The spool of a tether reel turns on this part. Datum: the spool's middle; distances run along the axis.

Two 6802 bearings (15 mm bore, 5 mm wide) have their inner faces 83 mm out on each side. Two spool hubs with 17 mm bores are held by M4 set screws 75 mm out. On the left, a belt pulley with a 15 mm bore reaches from 93.5 to 114.5 mm, with its set screw at 110.5 mm.

On the right, a slip ring is driven through a rubber hose, 8.4 mm outside, which pushes 3 mm into the shaft's end at 88 mm. The ring's 3 mm lead, which carries 380 V DC, goes on inside and must leave sideways at 74 mm, a quarter turn from the set screw. A rubber sleeve, 6.4 mm outside, is pressed in there through the hub, to 6.5 mm from the axis, and guards the lead.

The part is slid through the spool from the left, before the bearings go on. Peak torque is 1.1 N m, and spool and tether load it with about 45 N. Outdoor use; 20 a year.

Loads are small, so fits and order of assembly shape this axle. It is turned from stainless 303, which machines well and stands damp, and the seats and shank are then ground between centres. For these the left end has a 2 mm centre hole, and the mouth of the bore on the right a 60 degree countersink 9 mm wide, since a plain bore would meet the centre with a bare edge. The countersink is 0.9 mm deep and leaves the hose 2.1 mm of bore to grip; the hose has only the slip ring's own friction to turn.

The shank is 16.96 mm, to slide through the hubs' 17 mm bores. No diameter is larger, since it enters from one side. At 83 mm each way it steps down to 15.01 mm for a light press in the bearings, and the two shoulders keep it from drifting endways. Beyond the left bearing it drops to 14.96 mm, so that the bearing passes freely and the pulley slips on.

Each set screw has a flat 0.5 mm deep and 8 mm long, which keeps its burr below the round. The screw in one hub would see 1.1 N m / 8 mm = 138 N if it took all the torque. The pulley's screw always takes all of it, 1.1 N m / 7 mm = 157 N.

An 8 mm bore runs 20 mm in from the right, and a 6 mm cross hole lets the lead out. The rubber sleeve ends 2.5 mm short of the bore, so the lead bends over the hole's bare inner edge. Left sharp, that edge could cut its insulation, so it is rounded to 0.5 mm.

The model, in CadQuery:

```python
"""Axle. Along Z, from the middle of the spool. The slip ring's leads run along the bore and out through the right hub."""

import cadquery as cq

RUN = 0.04  # off the diameter, where the hubs and the pulley slide on
PRESS = 0.01
EDGE = 0.5  # lead-in chamfers
FLANGE_T = 3
SPOOL_GAP = 118
HUB_SET_Z = 13
LEAD_WAY = 6
LEAD_WAY_Z = 12
FLANGE_OUT = SPOOL_GAP / 2 + FLANGE_T
FRAME_IN = 83
AXLE_D, AXLE_BORE, REEL_BEARING = 17, 8, (15, 24, 5)  # 6802
AXLE_SEAT, AXLE_END = REEL_BEARING[0] + PRESS, REEL_BEARING[0] - RUN  # under the bearings, under the pulley
AXLE_X = (-115, FRAME_IN + REEL_BEARING[2])
AXLE_BORE_L, FLAT_DEEP, FLAT_L = 20, 0.5, 8
CENTRE_D, CENTRE_L, CENTRE_MOUTH, BORE_MOUTH = 2, 4.5, 4.25, 9  # centre hole on the left, countersunk bore on the right
LEAD_EDGE_R = 0.5  # where the lead bends into the cross hole
BELT_X = -100
PULLEY_W = 11
PULLEY_HUB = 8


def centre_seat(mouth, d):
    """The depth of a 60 degree countersink, for grinding between centres."""
    return (mouth - d) / 2 * 3**0.5


PULLEY_SET_X = BELT_X - PULLEY_W / 2 - 1 - PULLEY_HUB / 2
AXLE_FLATS = [(PULLEY_SET_X, REEL_BEARING[0]), (-FLANGE_OUT - HUB_SET_Z, AXLE_D), (FLANGE_OUT + HUB_SET_Z, AXLE_D)]

r, seat, end = (AXLE_D - RUN) / 2, AXLE_SEAT / 2, AXLE_END / 2
left, right = AXLE_X

# The half section (radius, z), with the centre hole and the bore
outline = [
    (0, left + CENTRE_L),
    (CENTRE_D / 2, left + CENTRE_L),
    (CENTRE_D / 2, left + centre_seat(CENTRE_MOUTH, CENTRE_D)),
    (CENTRE_MOUTH / 2, left),
    (end - EDGE, left),
    (end, left + EDGE),
    (end, -right),
    (seat, -right),
    (seat, -FRAME_IN),
    (r, -FRAME_IN),
    (r, FRAME_IN),
    (seat, FRAME_IN),
    (seat, right - EDGE),
    (seat - EDGE, right),
    (BORE_MOUTH / 2, right),
    (AXLE_BORE / 2, right - centre_seat(BORE_MOUTH, AXLE_BORE)),
    (AXLE_BORE / 2, right - AXLE_BORE_L),
    (0, right - AXLE_BORE_L),
]
axle = cq.Workplane("XZ").polyline(outline).close().revolve(360, (0, 0), (0, 1))

for z, d in AXLE_FLATS:
    flat = cq.Workplane("XY").box(d, 2 * d, FLAT_L, centered=(False, True, True))
    axle = axle.cut(flat.translate((d / 2 - FLAT_DEEP, 0, z)))

lead_z = FLANGE_OUT + LEAD_WAY_Z
axle = axle.cut(cq.Workplane("XZ", origin=(0, 0, lead_z)).circle(LEAD_WAY / 2).extrude(-AXLE_D))
axle = axle.edges(cq.selectors.NearestToPointSelector((0, AXLE_BORE / 2, lead_z))).fillet(LEAD_EDGE_R)  # the cross hole's inner edge

result = axle
```
